Inside an optical encoder, a hollow hub joins the glass code disc to the motor's shaft. It turns at up to 3000 rpm. Datum: the hub's front end; z rearward.

- Shaft: 7.99 mm stub, z -2 to 30, with a flat 0.5 mm deep near its end. The hub slides to where the encoder's springs lie free, then is locked at z 27 with M3 x 4 set screws.
- Bearings 12 x 21 x 5 at z 4 to 9 and z 10 to 15, pressed on from the front. The inner rings are 14.9 mm across. A DIN 471 circlip, 12 x 1, holds them.
- Disc: glass, 1 mm thick, bore 14.3 mm, front face at z 18.5, glued after centring. Light passes at radius 14.5.
- Circuit board at z 21 to 22.6, with a 15 mm hole.
- 12,000 a year.

All its faces are round and must run true to the bore, so this is a turned part; journal and bore are cut in one holding. Stainless 303 cuts freely and needs no plating, which would upset the fits.

The journal is 12.01 mm, a light press for the bearings. The rear one stops at a 14.6 mm shoulder, just below the inner rings' 14.9, so it touches nothing that stands still. No shoulder stops the front one: it is pressed on to z 4, which leaves 1 mm between the two for the wave washer that parts their outer rings. The circlip's groove ends at z 4, against the first ring.

A flange 20 mm across and 2 mm thick carries the disc and stays 4.5 mm inside the light's path. The neck behind it is 14 mm. That leaves 0.15 mm all round to centre the disc before the glue sets, and 0.5 mm to the board.

The bore has no stop, because the springs decide where the hub sits. Two set screws, 90° apart, hold it in a 3 mm wall behind the board, where a key can reach them. One bears on the flat and so fixes the angle.

The part in build123d (millimetres):

```python
"""Encoder hub."""

from build123d import *

CLIP_12 = dict(t=1, lug=3.3, back=1.8, hole=1.7, wide=3.4, groove=11.5, gap=3.3)  # DIN 471
CLIP_PLAY = 0.1
RING_PRESS = 0.01
STUB_D = 8
STUB_AT = 157
BASE_AT = 161
BASE_L = 13
BASE_LIP = 2
BASE_END = BASE_AT + BASE_L
SMALL_BEARING = (12, 21, 5)  # 6801, with C3 clearance for the hub's press fit
HUB_AT, HUB_END = STUB_AT + 2, 189  # it slides on the stub to where the encoder's springs lie free, and no shoulder stops it
HUB_SHOULDER_D, HUB_FLANGE_D, HUB_FLANGE_T, HUB_NECK_D = 14.6, 20, 2, 14
SET_AT = 186
SET_ANGLES = (90, 0)
DISC_AT = 177.5
ON_FACE = (Align.CENTER, Align.CENTER, Align.MIN)


def half_section(points):
    """A closed outline of (radius, z), to be revolved about z."""
    with BuildSketch(Plane.XZ) as section:
        with BuildLine():
            Polyline(*points, close=True)
        make_face()
    return section.sketch


HUB_R = (SMALL_BEARING[0] + RING_PRESS) / 2
HUB_GROOVE_W = CLIP_12["t"] + CLIP_PLAY
HUB_GROOVE_AT = BASE_AT + BASE_LIP - HUB_GROOVE_W - HUB_AT
HUB_AHEAD = [(r, z - HUB_AT) for r, z in [(HUB_R - 0.3, HUB_AT), (HUB_R, HUB_AT + 0.3), (HUB_R, BASE_END), (HUB_SHOULDER_D / 2, BASE_END), (HUB_SHOULDER_D / 2, DISC_AT - HUB_FLANGE_T), (HUB_FLANGE_D / 2, DISC_AT - HUB_FLANGE_T)]]
HUB_BEHIND = [(r, z - HUB_AT) for r, z in [(HUB_NECK_D / 2 - 0.3, HUB_END), (HUB_NECK_D / 2, HUB_END - 0.3), (HUB_NECK_D / 2, DISC_AT), (HUB_FLANGE_D / 2, DISC_AT)]]
HUB_BORE = [(r, z - HUB_AT) for r, z in [(STUB_D / 2 + 0.3, HUB_AT), (STUB_D / 2, HUB_AT + 0.3), (STUB_D / 2, HUB_END)]]


def make_ring(bore, d, height):
    """A plain ring; here it cuts the circlip's groove."""
    with BuildPart() as ring:
        with BuildSketch():
            Circle(d / 2)
            Circle(bore / 2, mode=Mode.SUBTRACT)
        extrude(amount=height)
    return ring.part


with BuildPart() as hub:
    revolve(half_section([*HUB_AHEAD, *HUB_BEHIND[::-1], *HUB_BORE[::-1]]), Axis.Z)
    with Locations((0, 0, HUB_GROOVE_AT)):
        add(make_ring(CLIP_12["groove"], HUB_FLANGE_D, HUB_GROOVE_W), mode=Mode.SUBTRACT)
    with Locations([Location((0, 0, SET_AT - HUB_AT), (0, 0, angle)) for angle in SET_ANGLES]):
        Cylinder(3 / 2, HUB_NECK_D, rotation=(0, 90, 0), align=ON_FACE, mode=Mode.SUBTRACT)

result = hub.part
```
